Fifteen M8 cap screws, each tightened to 17 kN, hold a robot's cast aluminium link to its shoulder gear, and this part keeps their heads from crushing the casting, which yields at 85 MPa. Measured from the joint's axis, the screws stand in three groups 120° apart, at −17°, 0° and 17° on a 108 mm circle and at ±11° on an 80 mm circle; they bear in a round recess 127 mm wide, where a loose 10 mm dowel, 56 mm from the axis between two groups, must be kept from sliding out and an M8 grease plug on the axis must stay within reach. The yearly need is 400.

An M8 head bears on only about 69 mm², so 17 kN would press the casting with 246 MPa, nearly three times its yield. One common ring spreads all fifteen loads. Over its net area of about 8,700 mm² the mean pressure is 255 kN / 8,700 = 29 MPa. Under the screws it is higher, since 8 mm of steel spreads a head's load at about 30°, to a circle of 13 + 2 × 8 × tan 30° = 22 mm. In each group of five these circles merge, and cover about 1,100 mm² without the holes: 85 kN / 1,100 = 77 MPa, which is below the yield of 85 but leaves no room for a thinner ring.

The ring is C45 steel, 8 mm thick, so that it spreads each load before it reaches the aluminium. It is flat, so it is laser cut, and its fifteen 9 mm holes are drilled in a jig.

The outside is 126 mm, half a millimetre clear of the recess all round and 2.5 mm beyond the outer heads. It also covers the dowel, which reaches 61 mm from the axis. The 60 mm bore leaves the grease plug free and still supports the inner heads with 3.5 mm to spare.

The part in CadQuery (millimetres):

```python
"""A2 pressure ring."""

import math
import cadquery as cq

CLEAR = {3: 3.4, 4: 4.5, 5: 5.5, 6: 6.6, 8: 9, 10: 11, 12: 13.5, 16: 18}


def polar(r, angle):
    return r * math.cos(math.radians(angle)), r * math.sin(math.radians(angle))


def spread(count, start=0):
    return [start + 360 * k / count for k in range(count)]


output = ((108, (-17, 0, 17)), (80, (-11, 11)))  # (bolt circle, angles within each of three groups)
output_bolt = 8
output_bolts = [polar(circle / 2, g + a) for circle, angles in output for g in spread(3, 90) for a in angles]

d, bore, t = 126, 60, 8  # d, bore, thickness

result = (
    cq.Workplane("XY")
    .circle(d / 2)
    .circle(bore / 2)
    .extrude(t)
    .faces(">Z")
    .workplane(origin=(0, 0, t))
    .pushPoints(output_bolts)
    .hole(CLEAR[output_bolt])
)
```
